Design the wheel over which a lift truck's leaf chain turns through 180°. Its axis is the datum.

The chain is 11 mm across, and its centreline must run at 40 mm radius so that both strands hang straight. It pulls with up to 3.7 kN, so the axis carries 7.4 kN. The wheel turns less than once in each lift, slowly, back and forth.

It runs on a 6205 ball bearing, 25 × 52 × 15 mm, midway between two steel plates 25.4 mm apart. A keeper pin above the wheel leaves 48 mm of radius free. The chain must not climb off when slack. Two per truck, 400 a year, in a dry mast with chain oil about.

The chain's centreline sets the tread: 40 mm less half the chain and 0.3 mm of room gives 34.2 mm radius, a 68.4 mm tread. Flanges 86 mm across stand 8.8 mm above it and keep a slack chain in line. They pass 5 mm under the keeper.

The groove is 13 mm wide, 2 mm more than the chain, and the flanges are 3.5 mm thick. That makes the wheel 20 mm wide, with 2.7 mm to each plate.

The bearing is pressed into a 52 mm seat against a 2.5 mm lip, which puts it exactly in the middle. Its static rating of about 7.8 kN just covers 7.4 kN, with nothing to spare for a proof load, so it is to be checked after one. There are 8.2 mm of steel between bearing and tread.

C45 stands up to the chain's plates. The piece is turned from a sawn blank and blackened, and the chain's oil protects it.

The model, in build123d:

```python
"""Sheave."""

from build123d import *

TIGHT = 0.02  # comes off the seat of a bearing ring or dowel that is pressed in
SHEAVE_PITCH_R = 40
SHEAVE_W = 20
CHAIN_D = 11


def half_section(profile):
    """(radius, z) round a turned profile that is given as (diameter, z) or (diameter, z, chamfer)."""
    points, out = [Vector(c[0] / 2, c[1]) for c in profile], []
    for k, (p, c) in enumerate(zip(points, profile)):
        near = [p] if len(c) == 2 else [p + (points[n] - p).normalized() * c[2] for n in (k - 1, (k + 1) % len(points))]
        out += [(q.X, q.Y) for q in near]
    return out


SHEAVE_D, TREAD_D = 2 * SHEAVE_PITCH_R + 6, 2 * SHEAVE_PITCH_R - CHAIN_D - 0.6
SHEAVE = [(45, 0), (SHEAVE_D, 0, 0.5), (SHEAVE_D, 3.5), (TREAD_D, 3.5), (TREAD_D, SHEAVE_W - 3.5), (SHEAVE_D, SHEAVE_W - 3.5), (SHEAVE_D, SHEAVE_W, 0.5), (52 - TIGHT, SHEAVE_W, 0.5), (52 - TIGHT, 2.5), (45, 2.5)]  # for a bearing 6205
profile = SHEAVE

with BuildPart() as part:
    with BuildSketch(Plane.XZ):
        Polygon(*half_section(profile), align=None)
    revolve(axis=Axis.Z)

result = part.part
```
